On the underside of a 22 mm copper tube, a drain fitting's 10 mm stem passes through the wall, which is only 2.5 mm thick and too short a seat by itself. This part must make the joint stand up to hoses being fitted. The fitting's hexagon, 17 mm across flats, has its back face 16 mm from the tube's axis and rests on this part. Coolant inside is at 6.9 bar and up to 65 °C. Two are used in each manifold, or 2,000 a year.

The stem's seat has to grow from 2.5 mm to something that can hold a hose. A copper collar between tube and hexagon adds 5 mm, so the stem is brazed over 7.5 mm in all.

The collar is turned 14 mm across, which keeps it inside the hexagon's 17 mm flats and leaves a wall of almost 2 mm around a 10.1 mm bore. The 0.1 mm of play draws in the filler. Its mouth is square to the bore, 16 mm from the tube's axis, and stops the hexagon.

The other end is milled to a saddle of 11.05 mm radius that fits the tube. A 3 mm blend flares the collar there and widens the brazed area. The blend is drawn to run out slightly below the tube's skin, so its edge isn't cut to nothing.

CAD program (FreeCAD, mm):

```python
"""Tap stub, drawn mouth up with z = 0 on the axis of the header, the 22 mm tube; in use it hangs under the tube, mouth down."""

import FreeCAD as App
import Part
from FreeCAD import Vector

HEADER_D = 22
GAP = 0.1  # capillary play of a brazed seat, on the diameter
LEAD = 0.2
BLEND = 3  # radius from neck to run
BLEND_SINK = 0.2  # the blend runs out this far under the header's skin
TAP_STUB = dict(neck=14, reach=16, pilot=10)


def bar(radius, half_length):
    """A cylinder along x, centred on the origin, with its seam at the bottom, clear of the neck."""
    upright = Part.makeCylinder(radius, 2 * half_length, Vector(0, 0, -half_length))
    return upright.rotated(Vector(0, 0, 0), Vector(0, 1, 0), 90)


def saddle(neck, reach, pilot):
    """A neck along z that flares onto the header, which lies along x. reach: from the header's axis to the mouth."""
    run = bar(HEADER_D / 2 - BLEND_SINK, HEADER_D)
    header = bar((HEADER_D + GAP) / 2, 1.5 * HEADER_D)

    body = Part.makeCylinder(neck / 2, reach).fuse(run)
    seam = [e for e in body.Edges if isinstance(e.Curve, Part.BSplineCurve)]
    body = body.makeFillet(BLEND, seam)

    bore_r = (pilot + GAP) / 2
    bore = Part.makeCylinder(bore_r, reach)
    lead = Part.makeCone(bore_r, bore_r + LEAD, LEAD, Vector(0, 0, reach - LEAD))
    return body.cut(header).cut(bore).cut(lead)


result = saddle(**TAP_STUB)
Part.show(result)
```
